The lower arm joins shoulder to elbow on a welding robot with 2 m reach.

- Datum: the shoulder axis and the face of its reducer's output; "in" is toward the robot's middle.
- Shoulder output: 160 mm across, twelve M12 on a 124 mm circle, a 10 mm pin on the same circle.
- Elbow axis: parallel, 760 mm away. Its output face is 58 mm further in: 118 mm across, twelve M8 on 96 mm, an 8 mm pin.
- The turret ends 30 mm in from the shoulder face, but its reducer's screw heads, on a ring 220 mm across, come to within 18 mm, and the reducer's case, 184 mm across, to within 7 mm. The elbow housing ends 7 mm in from the elbow face. Stop lugs, buffers and cable clamps of both stand further out, but keep 150 mm off the shoulder axis and 105 mm off the elbow axis.
- Peak torque 2700 N m at the shoulder, 950 N m at the elbow. Stiffness matters more than weight.
- Stop buffers strike both edges, measured along the arm about 120 mm (front) and 145 mm (back) from the shoulder axis, and 90 mm from the elbow axis.
- A 27 mm cable bundle enters on one axis, leaves on the other and is clamped between.
- Both reducers are open to their grease at the output face: the arm closes them there, and old grease is let out through it.
- 300 a year; dust and spatter.

Stiffness and a closed way for cables call for a hollow box. I cast it in ductile iron over one core. Aluminium with the same walls would bend about 2.4 times as much.

At 340 mm from the shoulder the box is about 152 x 87 mm with 7 mm walls, the long side in the plane of swing. Taken as a plain rectangle, its section modulus is about 125,000 mm³, so the peak 2700 N m gives 22 MPa.

Each end is a round hub with a 14 mm floor, bolted to the reducer's output and centred on it by a 4 mm deep recess. The outer sides have mouths of 156 and 116 mm. The screws are driven through them and the cables pass there.

A 66 x 100 mm window halfway along gives access to the cable clamp. It lies in a broad side, near the neutral line of the main bending, so it costs little stiffness. The reducer seats, mouths and window face are milled.

CAD program (FreeCAD, mm):

```python
"""Lower arm. The origin is on the shoulder axis (J2), in the robot's middle plane; the face of the shoulder's output is at y = 135.
-y is in, -x is the front, and +z runs to the elbow axis (J3)."""

import math
import FreeCAD as App
import Part
from FreeCAD import Vector

ARM = 760
LEAN = 39
STOCK, DRAFT, LID_T = 2.5, 1.5, 3  # machining allowance and draft of the castings; their sheet covers
Y_AXIS = Vector(0, 1, 0)


def shift(x=0, y=0, z=0):
    return App.Placement(Vector(x, y, z), App.Rotation())


def far(y, x=0, z=0):
    return App.Placement(Vector(x, y, z), App.Rotation(Vector(1, 0, 0), -90))


def near(y, x=0, z=0):
    return App.Placement(Vector(x, y, z), App.Rotation(Vector(1, 0, 0), 90))


def facing(angle, x, y, z):
    """Its normal lies in the x-z plane, at that angle from +x toward +z."""
    normal = Vector(polar(1, angle)[0], 0, polar(1, angle)[1])
    return App.Placement(Vector(x, y, z), App.Rotation(Vector(0, 0, 1), normal))


def polar(r, angle):
    return r * math.cos(math.radians(angle)), r * math.sin(math.radians(angle))


def ring(pcd, count, start=0):
    return [polar(pcd / 2, start + 360 * k / count) for k in range(count)]


def corners(w, h):
    return [(-w / 2, -h / 2), (w / 2, -h / 2), (w / 2, h / 2), (-w / 2, h / 2)]


def lean(height, angle=DRAFT):
    return height * math.tan(math.radians(angle))


GREASE_M = 10
GREASE_PITCH = 1
HUB_R = 127
HUB_EDGE = 14
J2_OUT, J3_OUT = 135, 77
J2_OUT_D, J3_OUT_D = 160, 118
J2_CASE_SEAT_D = 225
ARM_PARTING, ARM_WALL = 140, 7
ARM_ROWS = [(*row, ARM_PARTING) for row in [  # along, front, back, near, far, fullness
    (15, -123, 118, 112, 186, 6), (70, -120, 105, 112, 187, 6), (150, -109, 86, 112, 191, 5.5), (240, -96, 74, 112, 196, 5),
    (340, -84, 68, 109, 196, 5), (470, -75, 67, 102, 189, 5), (570, -77, 69, 94, 180, 5), (660, -85, 71, 85, 171, 5.5),
    (750, -89, 76, 80, 166, 6)]]
LOW_NEAR, LOW_FAR, LOW_FLOOR, LOW_MOUTH = 108, 197, 149, 156  # shoulder hub
TOP_R, TOP_NEAR, TOP_FAR, TOP_FLOOR, TOP_MOUTH = 94, 73, 176, 91, 116  # elbow hub
LOW_LID_D, TOP_LID_D, HATCH, HATCH_WINDOW = 188, 148, (96, 130), (66, 100)
HATCH_X, HATCH_Y, HATCH_Z = -2, 201, 400
HUB_RECESS, RECESS_DEEP, FLOOR_RECESS = 64, 5, 74
GATE_PAD = (56, 20)  # the gate is milled off this pad
ARM_MARKS = [(-58, 142, 107, 14), (-48, 626, 82, 26)]  # round cast pads: x, z, face, diameter
ARM_LUGS = [(-86, 104, 108, (20, 44), LEAN), (-4, 630, 78, (24, 44), 0)]  # a rib at the shoulder and a lug at the elbow: x, z, face, size, turn


def outline(profile, z=0):
    """A closed wire through (x, y) corners; a third number at a corner is its radius."""
    ways = []
    for before, corner, after in zip([profile[-1], *profile], profile, [*profile[1:], profile[0]]):
        c = Vector(corner[0], corner[1], z)
        if len(corner) == 2:
            ways.append([c])
            continue
        r = corner[2]
        u = (Vector(before[0], before[1], z) - c).normalize()
        v = (Vector(after[0], after[1], z) - c).normalize()
        middle = (u + v).normalize()
        half = u.getAngle(middle)
        reach = r / math.tan(half)
        ways.append([c + u * reach, c + middle * (r / math.sin(half) - r), c + v * reach])
    edges = []
    for way, following in zip(ways, ways[1:] + ways[:1]):
        if len(way) == 3:
            edges.append(Part.Arc(*way).toShape())
        edges.append(Part.LineSegment(way[-1], following[0]).toShape())
    return Part.Wire(edges)


def spin(profile, at):
    """Revolves (radius, height) corners about the placement's z axis; a third number at a corner is its radius."""
    solid = Part.Face(outline(profile)).revolve(Vector(0, 0, 0), Y_AXIS, 360)
    solid.Placement = at * App.Placement(Vector(0, 0, 0), App.Rotation(Vector(1, 0, 0), 90))
    return solid


def boss(at, d, h, taper, edge):
    return spin([(0, 0), (d / 2, 0), (d / 2 - lean(h, taper), h, edge), (0, h)], at)


def prism(at, w, h, r, height, taper=0):
    """A block with round corners that narrows upward."""
    less = lean(height, taper)
    low = outline([(x, y, r) for x, y in corners(w, h)])
    high = outline([(x, y, r - less) for x, y in corners(w - 2 * less, h - 2 * less)], height)
    solid = Part.makeLoft([low, high], True, True)
    solid.Placement = at
    return solid


def drill(part, at, spots, d, depth, point=0, core=0, drilled=0):
    """Holes that go in at a face. point: slope of the drill's point, 0 for a flat end; core, drilled: the tap drill's diameter and depth."""
    profile = [(0, 0), (d / 2, 0), (d / 2, -depth)]
    if core:
        profile += [(core / 2, -depth), (core / 2, -drilled), (0, -drilled - lean(core / 2, 20))]
    else:
        profile.append((0, -depth - lean(d / 2, point)))
    return part.cut([spin(profile, at * shift(x, y)) for x, y in spots])


def spline(points, first, last):
    """A cubic through the points at parameters 0, 1, 2..., with the given derivatives at its ends."""
    n = len(points) - 1
    factors, slopes = [0], [first]
    for k in range(1, n):
        factors.append(1 / (4 - factors[-1]))
        slopes.append(((points[k + 1] - points[k - 1]) * 3 - slopes[-1]) * factors[-1])
    slopes.append(last)
    for k in range(n - 1, 0, -1):
        slopes[k] = slopes[k] - slopes[k + 1] * factors[k]
    poles = [points[0], points[0] + first * (1 / 3)]
    poles += [points[k] * 2 - points[k + 1] + (slopes[k] * 2 + slopes[k + 1]) * (1 / 3) for k in range(1, n)]
    poles += [points[n] - last * (1 / 3), points[n]]
    curve = Part.BSplineCurve()
    curve.buildFromPolesMultsKnots(poles, [4] + [1] * (n - 1) + [4], [float(k) for k in range(n + 1)], False, 3)
    return curve.toShape()


def section(x, y0, y1, z0, z1, n, mid, slope):
    """The outline across the arm at x along it: y0 to y1 wide at height mid, z0 to z1 high; n: 2 an ellipse, 6 nearly square."""
    y, half, edges = (y0 + y1) / 2, (y1 - y0) / 2, []
    for high in (z1 - mid, z0 - mid):
        tilt = min(slope * abs(high), 0.6 * half)
        turns = [k * math.pi / 400 for k in range(401)]
        rise = [abs(math.sin(t)) ** (2 / n) if 0 < k < 400 else 0 for k, t in enumerate(turns)]
        fine = [Vector(y + (half - tilt * r) * math.copysign(abs(math.cos(t)) ** (2 / n), math.cos(t)), mid + high * r, x) for t, r in zip(turns, rise)]
        run = [0]
        for a, b in zip(fine, fine[1:]):
            run.append(run[-1] + (b - a).Length)
        points = [fine[0]]
        for k in range(1, 12):
            s = run[-1] * k / 12
            i = sum(length <= s for length in run) - 1
            points.append(fine[i] + (fine[i + 1] - fine[i]) * ((s - run[i]) / (run[i + 1] - run[i])))
        points.append(fine[-1])
        ways = [Vector(-tilt, way * high, 0).normalize() * (run[-1] / 12) for way in (1, -1)]
        edges.append(spline(points, *ways))
    return Part.Wire(edges)


def even(rows):
    """Rows at even steps, on curves that pass through the given ones and never overshoot them."""
    steps = [math.hypot(b[0] - a[0], max(abs(v - u) for u, v in zip(a[1:5], b[1:5]))) for a, b in zip(rows, rows[1:])]
    rates = [[(v - u) / h for u, v in zip(a, b)] for a, b, h in zip(rows, rows[1:], steps)]
    slopes = [rates[0], *([2 * p * q / (p + q) if p * q > 0 else 0 for p, q in zip(a, b)] for a, b in zip(rates, rates[1:])), rates[-1]]
    out, count = [], 16
    for i in range(count):
        s, k = i * sum(steps) / (count - 1), 0
        while k < len(steps) - 1 and s > steps[k]:
            s, k = s - steps[k], k + 1
        t, h = s / steps[k], steps[k]
        out.append([(1 + 2 * t) * (1 - t) ** 2 * a + t * (1 - t) ** 2 * h * p + t * t * (3 - 2 * t) * b + t * t * (t - 1) * h * q
                    for a, b, p, q in zip(rows[k], rows[k + 1], slopes[k], slopes[k + 1])])
    return out


def body(rows, wall=0.0):
    """A smooth solid along the arm through rows (x, y0, y1, z0, z1, n, mid); with wall, the room inside it."""
    def slope(k, i):
        a, b = rows[max(k - 1, 0)], rows[min(k + 1, len(rows) - 1)]
        return (b[i] - a[i]) / (b[0] - a[0])

    inner = [(r[0], *(r[i] + wall * math.hypot(1, slope(k, i)) * (1 if i % 2 else -1) for i in range(1, 5)), *r[5:]) for k, r in enumerate(rows)]
    return Part.makeLoft([section(*r, lean(1)) for r in even(inner)], True, False, False, 8)


HUBS = [(0, HUB_R, LOW_NEAR, LOW_FAR, LOW_LID_D, LOW_FLOOR, LOW_MOUTH), (ARM, TOP_R, TOP_NEAR, TOP_FAR, TOP_LID_D, TOP_FLOOR, TOP_MOUTH)]


def arm_skin():
    skin = body(ARM_ROWS)
    for z, r, y0, y1, lid, _, _ in HUBS:
        skin = skin.fuse(spin([(0, y0), (r + 0.5 - lean(ARM_PARTING - y0, 1), y0, 2), (r + 0.5, ARM_PARTING),
                               (r + 0.5 - lean(y1 - ARM_PARTING, 1), y1 - 2, HUB_EDGE), (lid / 2 + 3, y1 - 2),
                               (lid / 2 + 2, y1 + STOCK), (0, y1 + STOCK)], far(0, 0, z)))
    skin = skin.fuse(prism(far(HATCH_Y - 30, HATCH_X, HATCH_Z), HATCH[0] + 4, HATCH[1] + 4, 16, 30 + STOCK, 3))
    skin = skin.fuse(prism(far(ARM_PARTING, 0, 2 - HUB_R), GATE_PAD[0], 8 + 2 * STOCK, 2, GATE_PAD[1], 2))
    for x, z, y, d in ARM_MARKS:
        skin = skin.fuse(boss(near(y + 18, x, z), d + 4, 18, 6, 2))
    for x, z, y, (w, h), turn in ARM_LUGS:
        at = near(y + 22, x, z) * App.Placement(Vector(0, 0, 0), App.Rotation(Vector(0, 0, 1), turn))
        skin = skin.fuse(prism(at, w + 3, h + 3, 5, 22, 4))
    skin = skin.removeSplitter()
    skin = skin.cut(spin([(0, LOW_NEAR - 5), (J2_CASE_SEAT_D / 2 + 3, LOW_NEAR - 5), (J2_CASE_SEAT_D / 2 + 2, J2_OUT - 4, 4), (0, J2_OUT - 4)], far(0)))
    for y, z in ((J2_OUT, 0), (J3_OUT, ARM)):
        skin = skin.cut(boss(far(y - 6, 0, z), HUB_RECESS + 2, 6 + RECESS_DEEP, 5, 3))
    return skin


def arm_room():
    room = body([(min(r[0], ARM - 45), *r[1:]) for r in ARM_ROWS[1:]], ARM_WALL)
    for z, r, y0, y1, _, floor, mouth in HUBS:
        room = room.cut(Part.makeCylinder(r - 2, floor - y0 + 10 + STOCK, Vector(0, y0 - 10, z), Y_AXIS))
        room = room.fuse(spin([(0, floor), (FLOOR_RECESS / 2, floor), (FLOOR_RECESS / 2 + 3, floor + STOCK), (r - 9, floor + STOCK, 4),
                               (r - 9, y1 - 11, 6), (mouth / 2, y1 - 11), (mouth / 2, y1 + 30), (0, y1 + 30)], far(0, 0, z)))
    room = room.fuse(prism(far(HATCH_Y - 32, HATCH_X, HATCH_Z), *HATCH_WINDOW, 14, 62))
    return room.removeSplitter()


def make_lower_arm():
    arm = arm_skin().cut(arm_room()).removeSplitter()

    # machined seats, floors and mouths
    for y, z, d in ((J2_OUT, 0, J2_OUT_D), (J3_OUT, ARM, J3_OUT_D)):
        arm = arm.cut(spin([(0, y), (d / 2, y), (d / 2, y - 3.5), (d / 2 + 0.5, y - 4), (0, y - 4)], far(0, 0, z)))
    for y, z, d in ((LOW_FLOOR, 0, LOW_MOUTH - 6), (TOP_FLOOR, ARM, TOP_MOUTH - 4), (LOW_FAR, 0, LOW_LID_D + 8), (TOP_FAR, ARM, TOP_LID_D + 8)):
        arm = arm.cut(Part.makeCylinder(d / 2, STOCK + 3, Vector(0, y, z), Y_AXIS))

    # hatch land and gate
    w, h = HATCH[0] + 8, HATCH[1] + 8
    arm = arm.cut(Part.makeBox(w, STOCK + 3, h, Vector(HATCH_X - w / 2, HATCH_Y, HATCH_Z - h / 2)))
    w, h = GATE_PAD[0] + 14, GATE_PAD[1] + 10
    arm = arm.cut(Part.makeBox(w, h, STOCK + 3, Vector(-w / 2, ARM_PARTING + GATE_PAD[1] / 2 - h / 2, -HUB_R - 2 - STOCK - 3)))
    arm = arm.removeSplitter()

    # output screws and dowels
    low, top = far(LOW_FLOOR), far(TOP_FLOOR, 0, ARM)
    low_grip, top_grip = LOW_FLOOR - J2_OUT, TOP_FLOOR - J3_OUT
    arm = drill(arm, low, ring(124, 12, 15), 13.5, low_grip)
    arm = drill(arm, top, ring(96, 12, 15), 9, top_grip)
    arm = drill(arm, low, [(62, 0)], 10, low_grip)
    arm = drill(arm, top, [(48, 0)], 8, top_grip)

    # cover screws
    arm = drill(arm, far(LOW_FAR), ring(172, 6), 5, 11)
    arm = drill(arm, far(TOP_FAR, 0, ARM), ring(132, 6), 5, 11)
    depth = 10 - LID_T + 2 * 0.8
    arm = drill(arm, far(HATCH_Y, HATCH_X, HATCH_Z), corners(80, 80), 5, depth, core=4.2, drilled=depth + 2 * 0.8)

    # they hold the casting on the mill, and are plugged
    arm = drill(arm, low, ring(34, 3), 8, low_grip - RECESS_DEEP)
    arm = drill(arm, top, ring(34, 3), 8, top_grip - RECESS_DEEP)

    # old grease leaves J2 and J3 by the carriers' side, between two screws
    core = GREASE_M - GREASE_PITCH
    for angle, y, z, r in ((-60, J2_OUT + low_grip / 2, 0, HUB_R), (60, J3_OUT + top_grip / 2, ARM, TOP_R)):
        at = facing(angle, 0, y, z) * shift(z=r + 0.5)
        arm = drill(arm, at, [(0, 0)], GREASE_M, 10, core=core, drilled=10 + 2 * GREASE_PITCH)
        arm = drill(arm, at, [(0, 0)], core, r - HUB_RECESS / 2 + 12, point=31)

    # Shoulder and elbow have a pair each, one on either link; a gauge with two pins bridges them when the joint stands at its zero.
    for x, y, z in ((HUB_R + 0.5, 118, 0), (TOP_R, 82, ARM)):
        arm = drill(arm, facing(0, x, y, z), [(0, 0)], 4, 5, point=31)
    return arm.removeSplitter()


result = make_lower_arm()
Part.show(result)
```
